The operating panel of a laboratory instrument needs a skin that keeps 70% ethanol out, leaves the display visible and passes finger pressure to four keys. From the panel's centre, with y up the slope, the flat pad under it measures 129 x 179 mm; a clear pane lies flush in the pad, with a viewing area of 76 x 36 mm at y 50 and a 4 mm rim round that. Four 7 mm switch stems at x ±11.5 and ±34.5, y 4, end 1 mm above the pad and travel 0.4 mm against 2.5 N, the pad is sunk by 0.6 mm over 110 x 40 mm round them, and a press should take no more than 5 N in all; 1,000 panels are built a year.

A single film has no joints round the keys for liquid to enter. I use 0.3 mm polyester, which bears ethanol and flexes, form the keys hot and then rout the outline and the window.

At 126 x 176 mm the film stays 1.5 mm inside the pad's edge, where it would otherwise catch and peel. Its 76 x 36 mm opening matches the viewing area, so the film sticks to the pane's 4 mm rim and bridges the joint between pane and pad.

The keys are raised by 1 mm, which brings their undersides just onto the stems. Their tops are 11.5 x 12 mm, larger than the stems and easy to feel. The 45° walls draw without tearing, though they thin to about 0.3 x cos 45° = 0.21 mm.

Over the sunken field the film carries no adhesive. About 13 mm of it is free outside the keys, so it can sink by 0.4 mm with a stem. The total force is to be tested.

CAD program (FreeCAD, mm):

```python
"""Overlay. One film with four embossed keys, stuck down round the keys' field and onto the window's rim."""

import FreeCAD as App
import Part
from FreeCAD import Vector

PANEL_W = 126
PANEL_L = 176
OVERLAY_T = 0.3
WINDOW_W = 76
WINDOW_L = 36
WINDOW_Y = 50
KEY_W = 11.5
KEY_L = 12
KEY_RISE = 1
KEYS = [(23 * (k - 1.5), 4) for k in range(4)]


def slab(w, l, h, r):
    """Block w x l, centred on the origin, from z = 0 to h, with its upright edges rounded."""
    box = Part.makeBox(w, l, h, Vector(-w / 2, -l / 2, 0))
    return box.makeFillet(r, [e for e in box.Edges if abs(e.CenterOfMass.z - h / 2) < 1e-4])


panel = slab(PANEL_W, PANEL_L, OVERLAY_T, 3)
window = slab(WINDOW_W, WINDOW_L, OVERLAY_T, 1).translated(Vector(0, WINDOW_Y, 0))

# A key stands on the film's underside and slopes at 45 degrees above the film
key_h = OVERLAY_T + KEY_RISE
key = slab(KEY_W + 2 * KEY_RISE, KEY_L + 2 * KEY_RISE, key_h, 1 + KEY_RISE)
key = key.makeChamfer(KEY_RISE, [e for e in key.Edges if e.CenterOfMass.z > key_h - 1e-4])

# The same shape, one film thickness lower, hollows it from below
keys = [key.translated(Vector(x, y, 0)) for x, y in KEYS]
hollows = [key.translated(Vector(x, y, -OVERLAY_T)) for x, y in KEYS]

result = panel.cut(window).multiFuse(keys).removeSplitter()
result = result.cut(hollows).removeSplitter()
Part.show(result)
```
